- Rung between the two front posts of a battery cabinet's frame. Eight in each cabinet, 4,800 a year, all alike.
- Datum: x from the centre line, y forward from the batteries' front, z from the rung's top.
- Posts: inner faces at x ±100.5, from y 0 to 21.5. Clamps near the rungs pull them apart with 123 N.
- Three rungs carry a shelf's front end. Its two side flanges stand on the rung at x ±97.5 to ±99.5, with 116 N each.
- At these three and the topmost, a lengthwise angle ends on the rear face at x 0, flush with the top; 54 N sideways.
- The other four are front stops for two rows of batteries, each pushed forward with 20 N.
- Shelves are slid in below three of those four, which leaves 32 mm of height.
- Dry indoor air.

A rung has to give a flat top to a shelf and a flat rear face to batteries. One angle has both, so a single piece does either job, which matters at 4,800 a year.

The upright leg is 20 mm high and faces the batteries; it fits the 32 mm of height with room for the shelf to pass. The flat leg is 18 mm and points forward, away from them. Less the rounding of the bend, it gives each shelf flange 15 mm to stand on.

Strength is no problem. The shelf's flanges press 2 mm from the posts, so each makes only 116 x 2 = 0.23 Nm. Sheet of 1.5 mm DC01 is ample.

The length of 201 mm is the distance between the posts, so the rungs set it when the frame is welded, and then tie the posts against the clamps' pull. Each is laser-cut and bent once. It is zinc-plated with the frame, after welding: zinc put on earlier would burn off at the joints and give off harmful fumes.

CAD program (build123d, mm):

```python
"""Bearer. Rung that spaces the posts; a shelf's front end rests on it."""

from build123d import *

FRAME_T = 1.5
POST_X = 102
POST_INNER = POST_X - FRAME_T
BEARER_W = 18
BEARER_H = 20
RIGHT = (1, 0, 0)


def span(size, middle=0):
    return middle - size / 2, middle + size / 2


def outline(points, radii=None):
    """A closed sketch through points; radii: corner number to radius."""
    with BuildSketch() as sketch:
        with BuildLine():
            Polyline(*points, close=True)
        make_face()
        for corner, radius in (radii or {}).items():
            fillet(sketch.vertices().sort_by_distance((*points[corner], 0))[0], radius)
    return sketch.sketch


def bent(points, t):
    """The section of a folded sheet: one face runs through points, the metal lies to their left."""
    line = [Vector(p) for p in points]
    ways = [(b - a).normalized() for a, b in zip(line, line[1:])]
    lefts = [Vector(-w.Y, w.X) for w in ways]
    far = [p + (a + b) * (t / (1 + a.dot(b))) for p, a, b in zip(line, lefts[:1] + lefts, lefts + lefts[-1:])]
    radii = {}
    for k, (a, b) in enumerate(zip(ways, ways[1:]), 1):
        radii[k], radii[-1 - k] = (2 * t, t) if a.cross(b).Z > 0 else (t, 2 * t)
    return outline([(p.X, p.Y) for p in line + far[::-1]], radii)


def along_x(sketch, x0, x1, mode=Mode.ADD):
    """Extrudes a sketch drawn in (y, z)."""
    extrude(Plane.YZ.offset(x0) * sketch, x1 - x0, dir=RIGHT, mode=mode)


def cross_angle(length):
    """Its top is z = 0, its back y = 0. Here y runs rearward, against the brief's, so the flat leg lies at y -18 to 0."""
    along_x(bent([(0, -BEARER_H), (0, 0), (-BEARER_W, 0)], FRAME_T), *span(length))


with BuildPart() as bearer:
    cross_angle(2 * POST_INNER)

result = bearer.part
```
